Minutes of arc on a rotary table are read from this ring. One turn of the handwheel moves the table 5°.
- Handwheel: a spigot of 39.95 mm, 15 mm long, carries the ring; the ring turns on it to set zero, then is held with a small hexagon key.
- Space along the shaft: 20.4 mm, from the handwheel's shoulder to a fixed collar.
- Fixed collar: 57 mm across, with a vernier at its edge that spreads 12 parts over 11 of the ring's divisions. Together they must read 10 seconds of arc.
- The lines are read at arm's length under a lamp, with oily fingers about.
- No load beyond the hand's.
- Make 2,000 a year.

Twelve vernier parts of 10 seconds make a division of 2 minutes. Five degrees is 300 minutes, so the ring has 150 divisions.

It matches the collar's 57 mm, which puts the lines 1.2 mm apart. They start at the edge that faces the vernier. Lines are 3 mm long, 4.5 mm at each 10 minutes and 6 mm at each degree, so the eye can count. They are vee grooves 0.15 mm deep, cut with a pointed tool, and satin chrome keeps the lamp from glaring.

The ring is turned from free-cutting steel, 20 mm long and bored 40 mm, an easy turn on the spigot. A plain band beside the scale is 56 mm across and holds one M4 set screw. The wall there is 8 mm, so an 8 mm screw ends flush and no finger catches it.

CAD program (build123d, mm):

```python
"""Dial: z runs from the edge that faces the vernier toward the handwheel's shoulder."""

from math import radians, tan
from build123d import *

EDGE = 0.5  # chamfer of turned edges
TICK_DEPTH = 0.15
DIAL_D = 57
DIAL_L, DIAL_SCALE_L, DIAL_BAND_D, DIAL_SCREW_Z, DIAL_SCREW_ANGLE = 20, 13.5, 56, 16.5, 42
DIAL_DIVISIONS = 150
DIAL_TICKS = (3, 4.5, 6)  # lengths at 2 minutes, 10 minutes and 1 degree
DIAL_BORE = 40


def radial(radius, z, angle=0):
    """The place on a cylinder about Z, looking outward."""
    return Rot(0, 0, angle) * Pos(radius, 0, z) * Rot(0, 90, 0)


def section(*corners):
    """The half section of a turned piece, from corners (diameter, z) or (diameter, z, chamfer)."""
    with BuildSketch(Plane.XZ) as sketch:
        Polygon(*[(d / 2, z) for d, z, *_ in corners], align=None)
        for d, z, size in [corner for corner in corners if len(corner) == 3]:
            chamfer(sketch.vertices().sort_by_distance((d / 2, z, 0))[0], size)
    return sketch.sketch


def scale_ticks(count, lengths, every):
    """Angle and length of each tick of a full circle; every fifth and every so many are longer."""
    return [(360 * n / count, lengths[(n % 5 == 0) + (n % every == 0)]) for n in range(count)]


DIAL_SCALE = scale_ticks(DIAL_DIVISIONS, DIAL_TICKS, 30)


def ticks(d, z, marks):
    """The vee grooves of a scale on diameter d, which start at the edge z."""
    half = 2 * TICK_DEPTH * tan(radians(35))
    vee = Face(Wire.make_polygon([(d / 2 - TICK_DEPTH, 0, z), (d / 2 + TICK_DEPTH, -half, z), (d / 2 + TICK_DEPTH, half, z)]))
    return [Solid.extrude(vee, (0, 0, length)).rotate(Axis.Z, angle) for angle, length in marks]


with BuildPart() as dial:
    revolve(section((DIAL_BORE, 0, EDGE), (DIAL_D, 0), (DIAL_D, DIAL_SCALE_L), (DIAL_BAND_D, DIAL_SCALE_L), (DIAL_BAND_D, DIAL_L, EDGE),
                    (DIAL_BORE, DIAL_L, EDGE)), Axis.Z)
    with Locations(radial(DIAL_D / 2, DIAL_SCREW_Z, DIAL_SCREW_ANGLE)):
        Hole(2, DIAL_D / 2)
    add(ticks(DIAL_D, 0, DIAL_SCALE), mode=Mode.SUBTRACT)

result = dial.part
```
